The hip drive of an exoskeleton is set forward or back on two parallel round guides, one above the other and 42 mm apart. This is the plain one. Measure from the front face of the block that holds it.

- The block has a 16 mm bore, 20 mm deep, right through. Behind it lies a 7 mm plate with a 16 mm hole, which the guide must locate.
- The sliding boss is 58 mm long. It carries a PTFE-lined bush at each end, 12 mm long and 16.02 mm in bore.
- The boss moves from the block's face to 55 mm ahead of it.
- Worst load: 1.35 kN sideways from the boss, at full travel.
- Sweat and disinfectant reach it. It is moved for each new wearer.
- 200 a year.

At full travel the rear bush bears about 61 mm ahead of the block. Taken as a plain cantilever, the guide sees 1.35 kN × 61 mm = 82 N m. A 16 mm rod with a 10 mm bore has a section modulus of 341 mm³, so the stress is about 240 MPa. Quenched and tempered 42CrMo4 carries that, and bends a third as far as aluminium would.

The bore takes the weight from about 219 to 134 g and costs only 15 % of the bending strength.

The rod is turned, ground and hard-chromed, for the bushes and against sweat. The chrome covers only the outside: the bore is bare steel, and left open at both ends it would rust. So it is oiled and shut at each end with a plastic plug for a 10 mm bore, pushed in flush once the rod is pressed into its block. The rod reaches 113 mm forward, just enough for the boss at full travel. That length is 15.96 mm in diameter and runs freely. The next 20 mm are 16.03 for a press fit, and a last 6 mm at 15.96 locates the plate.

The part in OpenSCAD (millimetres):

```openscad
// Depth rod. Z runs rearward along its axis; the block's front face is at z = 188.

$fn = 96;

DEPTH_TRAVEL = 55;
LEAD_IN = 0.4;
RUN_PLAY = 0.04;
PRESS = 0.03;
BLOCK_Z = [188, 208];
ROD_D = 16;
ROD_BORE = 10;  // bare steel: oiled, and shut at each end with a plastic plug, pushed in flush
ROD_PILOT = 6;
ROD_BOSS = [-158, -100];
ROD_TIP = BLOCK_Z[0] - DEPTH_TRAVEL - (ROD_BOSS[1] - ROD_BOSS[0]);
ROD_END = BLOCK_Z[1] + ROD_PILOT;

// Half section (r, z) of the rod, with its ends chamfered inside and out.
module rod_profile() {
    run_r = (ROD_D - RUN_PLAY) / 2;
    press_r = (ROD_D + PRESS) / 2;
    bore_r = ROD_BORE / 2;

    polygon([
        [run_r - LEAD_IN, ROD_TIP],
        [run_r, ROD_TIP + LEAD_IN],
        [run_r, BLOCK_Z[0]],
        [press_r, BLOCK_Z[0]],
        [press_r, BLOCK_Z[1]],
        [run_r, BLOCK_Z[1]],
        [run_r, ROD_END - LEAD_IN],
        [run_r - LEAD_IN, ROD_END],
        [bore_r + LEAD_IN, ROD_END],
        [bore_r, ROD_END - LEAD_IN],
        [bore_r, ROD_TIP + LEAD_IN],
        [bore_r + LEAD_IN, ROD_TIP]
    ]);
}

module depth_rod() {
    rotate_extrude() rod_profile();
}

depth_rod();
```
